A spring-return air cylinder needs a front cap that carries its rod, stops the tool from turning and ends the stroke. Depths are inward from the cap's seat on the barrel's end.

- Barrel: 17.2 mm mouth to 2.5 mm, M17 × 0.75 thread to 6 mm, undercut to 7.3 mm, then a 16 mm bore.
- Rod: 7.9 mm round, 5.9 mm across two flats, corners rounded 0.3 mm, the round bevelled 0.3 mm × 45° at its leading end. It slides 20 mm, presses sideways with up to 7 N, and may turn 2° each way at most. It is fed in blind from the rear, up to 15° out of line.
- Return spring: 13.2 mm inside, 15 mm outside, seated at 7 mm with up to 11.2 N. Its end must stay off the bore.
- An 11.5 mm rubber bumper lands at 8.5 mm, with 87 N held and 0.04 J on arrival.
- The room behind the cap must breathe.
- Outside the barrel: within 20 mm across and 7.5 mm long, turned by an ordinary spanner.
- Oily mist, 1.5 million strokes between services, 2,000 a year.

The rod's shape asks for a matching hole, 8 × 6 mm, broached through the whole cap. The cap is 15 mm long there, which leaves about 14 mm of guide between the bevelled ends, with no separate bush. With 0.1 mm of play the rod turns about 1.2° each way. The cap is turned from 6061-T6 and hard anodised, because the rod runs directly on it.

Inside, the spigot ends at 7 mm as the spring's seat. A 12.5 mm boss stands 1.5 mm further in. It leaves 0.35 mm to the spring's inside, less than the 0.5 mm between spring and bore, so the spring's end meets the boss first. The boss's face is where the bumper lands.

The hole's inner edge is ramped at 30°, opening it to 8.8 × 6.8 mm, to turn a misaligned rod into line. A groove, 1.5 × 0.8 mm, runs along one flat and lets the air out.

The head is 19.5 mm across and 6.5 mm long. Its 16 mm spanner flats are parallel to the guide's, so the fitter sees how to hold the rod.

The model, in OpenSCAD:

```openscad
// Front cap. Guides and keys the rod, seats the spring and ends the stroke. Z = 0 is its seat on the barrel; Z points outward, so depths into the barrel are negative.

$fn = 96;

EDGE = 0.1;
PLAY = 0.1;  // off each shaft; anodising takes up to half of it
RAMP = 30;  // degrees, where a seal or the rod is pushed in
BARREL_D = 20;  // mates with the 20 mm pipe connectors of the gripper frame
MOUTH_D = 17.2;  // centres the cap; only at the barrel's rear end does it also take an O-ring
CAP_THREAD = 17;  // M17 x 0.75; its 4.5 turns bear about 10 kN, against 1.8 kN from tightening and 172 N at proof pressure
CAP_D = 19.5;  // passes through a connector without touching it
CAP_FLATS = 16;  // for a 16 mm spanner
CAP_CHAMFER = 0.8;
SPIGOT_L = 7;
PILOT_D = MOUTH_D - PLAY;
PILOT_L = 1.1;
ORING_CORD = 1;
ORING_SQUEEZE = 0.2;
RELIEF_D = MOUTH_D - 2 * (ORING_CORD - ORING_SQUEEZE);  // thread relief, and the O-ring's groove on the rear cap
RELIEF_W = 1.3;  // also of the barrel's undercuts
THREAD_CHAMFER = 0.6;
FRONT_L = 6.5;
FRONT_FLAT_L = 3;
GUIDE_D = 8;  // the double-D hole carries the rod on its arcs and flats, and keys it, all through the cap
GUIDE_FLATS = 6;
GUIDE_EDGE = 0.15;
GUIDE_LEAD_IN = 0.4;  // its ramps turn the rod into line from 15 degrees off
VENT_W = 1.5;  // a groove along the guide's far flat, by which the spring room breathes
VENT_H = 0.8;
BOSS_L = 1.5;  // centres the spring; the bumper lands on its face
STOP_D = 12.5;  // of the rod's shoulder and the front cap's boss, which hold the spring off the bore
STOP_CHAMFER = 0.4;
eps = 0.01;

// By how much a lead-in of that length widens a diameter.
function ramp(length) = 2 * length * tan(RAMP);

inner = -SPIGOT_L - BOSS_L;
through = BOSS_L + SPIGOT_L + FRONT_L;
lead_in_l = 2 * GUIDE_LEAD_IN / ramp(1);

// A solid of revolution about Z, from corners given as [diameter, z].
module turned(outline) {
    rotate_extrude()
        polygon([for (p = outline) [p[0] / 2, p[1]]]);
}

// The front, then the pilot, relief and thread, then the boss, from the inner end outward.
module body() {
    turned([
        [0, inner],
        [STOP_D - 2 * STOP_CHAMFER, inner],
        [STOP_D, inner + STOP_CHAMFER],
        [STOP_D, -SPIGOT_L],
        [CAP_THREAD - 2 * THREAD_CHAMFER, -SPIGOT_L],
        [CAP_THREAD, -SPIGOT_L + THREAD_CHAMFER],
        [CAP_THREAD, -PILOT_L - RELIEF_W],
        [RELIEF_D, -PILOT_L - RELIEF_W],
        [RELIEF_D, -PILOT_L],
        [PILOT_D, -PILOT_L],
        [PILOT_D, 0],
        [CAP_D - 2 * EDGE, 0],
        [CAP_D, EDGE],
        [CAP_D, FRONT_L - CAP_CHAMFER],
        [CAP_D - 2 * CAP_CHAMFER, FRONT_L],
        [0, FRONT_L],
    ]);
}

// A length of the double-D, its diameter and flats widened by w1 at the bottom and w2 at the top.
module double_d(h, w1 = 0, w2 = 0) {
    intersection() {
        cylinder(h = h, d1 = GUIDE_D + w1, d2 = GUIDE_D + w2);
        rotate([90, 0, 90])
            linear_extrude(height = 2 * GUIDE_D, center = true)
                polygon([
                    [-(GUIDE_FLATS + w1) / 2, 0],
                    [(GUIDE_FLATS + w1) / 2, 0],
                    [(GUIDE_FLATS + w2) / 2, h],
                    [-(GUIDE_FLATS + w2) / 2, h],
                ]);
    }
}

module guide() {
    translate([0, 0, inner - eps])
        double_d(through + 2 * eps);
    // outer edge
    translate([0, 0, FRONT_L - GUIDE_EDGE - eps])
        double_d(GUIDE_EDGE + 2 * eps, -2 * eps, 2 * (GUIDE_EDGE + eps));
    // lead-in
    translate([0, 0, inner - eps])
        double_d(lead_in_l + 2 * eps, ramp(lead_in_l + eps), -ramp(eps));
}

module vent() {
    translate([-VENT_W / 2, 0, inner - eps])
        cube([VENT_W, GUIDE_FLATS / 2 + VENT_H, through + 2 * eps]);
}

// What two spanner flats take off the front.
module beside_flats() {
    for (side = [0, 1])
        mirror([0, side, 0])
            translate([-BARREL_D, CAP_FLATS / 2, FRONT_L - FRONT_FLAT_L])
                cube([2 * BARREL_D, BARREL_D, FRONT_FLAT_L + eps]);
}

difference() {
    body();
    guide();
    vent();
    beside_flats();
}
```
